Needed: 600 small thread inserts a year for the belt tensioning of a slide module, two in each. An M4 screw lies level in the joint between an aluminium saddle and the aluminium plate on top of it. It pulls sideways with up to 750 N and is readjusted over the years, so its thread can't be in aluminium. Taking the joint face as zero, there is a reamed 8 mm hole 8.5 deep in the saddle and another 4.3 deep in the plate, in line with it. The screw's axis crosses the hole 3.1 mm below the joint. The same part must also place the plate on the saddle, to a few hundredths. It is dropped in by hand before the plate goes on, and the closed joint keeps it there.

A plain round pin does both jobs: it is a dowel across the joint, with the thread drilled through its side. I turn it from stainless 303, which cuts cleanly, doesn't rust and holds an M4 thread through many adjustments. Across the 8 mm diameter the screw gets about eleven turns.

The diameter is 7.96 mm. That drops into the reamed holes by hand and lets the plate shift about 0.04 mm either way on the saddle. The two holes together are 12.8 mm deep, so a length of 12.5 can't hold the joint open, and the pin still stands 4 mm into the plate.

The cross hole is 5.4 mm from the lower end, which puts it on the screw's axis when the pin rests on the bottom. It is drilled and tapped in a jig. Both ends have 0.5 mm chamfers to find the holes.

CAD program (OpenSCAD, mm):

```openscad
// Cross nut. z = 0 is its lower end, 8.5 mm below the joint; y runs along the screw and the slide's travel.
// PLATE_Z, TENSION_Z and NUT_Z are heights in the slide module, where the joint lies at 75.5.

$fn = 96;

SHAFT_LEAD = 0.5;
PLATE_Z = 70;
NECK_IN = 5.5;
TENSION_Z = 72.4;
NUT_D = 7.96;
NUT_L = 12.5;
NUT_DOWN = 8.5;
NUT_Z = PLATE_Z + NECK_IN - NUT_DOWN;
eps = 0.1;


// A round bar on z = 0 with both ends chamfered.
module chamfered_bar(d, l, c) {
    rotate_extrude()
        polygon([
            [0, 0],
            [d / 2 - c, 0],
            [d / 2, c],
            [d / 2, l - c],
            [d / 2 - c, l],
            [0, l]
        ]);
}


module nut() {
    difference() {
        chamfered_bar(NUT_D, NUT_L, SHAFT_LEAD);
        translate([0, 0, TENSION_Z - NUT_Z])
            rotate([90, 0, 0])
                cylinder(d = 4, h = NUT_D + 2 * eps, center = true);  // M4
    }
}

nut();
```
